Where two nitrogen tubes leave an exhaust passage through its deck, the opening has to be closed round them. Please design that closure; we use 400 a year.

The deck is 2 mm sheet with a hole of 18 mm. Take the hole's centre on the deck's upper face as datum. The tubes are upright, 4.76 mm in diameter, and pass at 5 mm either side of it. Their tops are free when the part is fitted from above.

Below the deck is hot spent gas with silica powder, a few millibars under room pressure. Allow 200 °C at the deck until it has been measured. The tubes' lower ends, 177 mm down, shift up to 0.7 mm as the parts there heat up, so they must be able to slide and tilt a little. The part comes out by hand for servicing.

With only a few millibars across it, the closure needs a light wiping fit and no clamped seal. PTFE stands 200 °C, resists the gas and lets the tubes slide. At this number it is turned from rod and then drilled in a jig.

A spigot 18.1 mm across and 4 mm long presses into the 18 mm hole, and a 20 mm foot stops it on the deck. Above the foot the body flares to 26 mm, which gives fingers a grip for pulling it out.

Each tube hole is 5.5 mm for most of its length, so a tube can tilt without binding. Only the last 2 mm or so at the top narrows to 4.7 mm, a lip that grips the 4.76 mm tube by 0.06 mm when cold. The large bore is drilled from below and stops short to leave that lip.

Both fits change with heat. From 20 to 200 °C PTFE grows by about 2.7% and steel by 0.3%, so the lip opens to 4.83 mm round a tube of 4.77 mm. It no longer wipes all round, but while the exhaust draws, a gap of about 0.05 mm across the diameter only lets in a trace of room air. The spigot is squeezed by about 0.5 mm in its hole and takes a set, so after the first heat it may sit up to 0.4 mm loose when cold. The foot reaches 1 mm past the hole all round and still covers it.

CAD program (CadQuery, mm):

```python
"""Bushing."""

from math import radians, tan
import cadquery as cq

RISER_PITCH = 10
BUSH_D, BUSH_FOOT, BUSH_H, BUSH_RIM = 26, 20, 8, 2
BUSH_SPIGOT, BUSH_SPIGOT_L, BUSH_LIP, BUSH_BORE = 18.1, 4, 4.7, 5.5  # tight in the deck, with a lip on each riser


def drilled(d, depth, point=140):
    """The room of a blind hole, down from z = 0."""
    return (
        cq.Workplane("XZ")
        .polyline([(0, 0), (0, -depth - d / 2 / tan(radians(point / 2))), (d / 2, -depth), (d / 2, 0)])
        .close()
        .revolve(360, (0, 0, 0), (0, 1, 0))
    )


bushing = (
    cq.Workplane("XZ")
    .polyline([(0, -BUSH_SPIGOT_L), (BUSH_SPIGOT / 2, -BUSH_SPIGOT_L), (BUSH_SPIGOT / 2, 0), (BUSH_FOOT / 2, 0),
               (BUSH_D / 2, BUSH_H - BUSH_RIM), (BUSH_D / 2, BUSH_H), (0, BUSH_H)])
    .close()
    .revolve(360, (0, 0, 0), (0, 1, 0))
    .faces(">Z")
    .workplane(origin=(0, 0, 0))
    .rarray(RISER_PITCH, 1, 2, 1)
    .hole(BUSH_LIP)
)

bore = drilled(BUSH_BORE, BUSH_SPIGOT_L + BUSH_H - BUSH_RIM, 118).rotate((0, 0, 0), (1, 0, 0), 180)
for x in (-RISER_PITCH / 2, RISER_PITCH / 2):
    bushing = bushing.cut(bore.translate((x, 0, -BUSH_SPIGOT_L)))

result = bushing
```
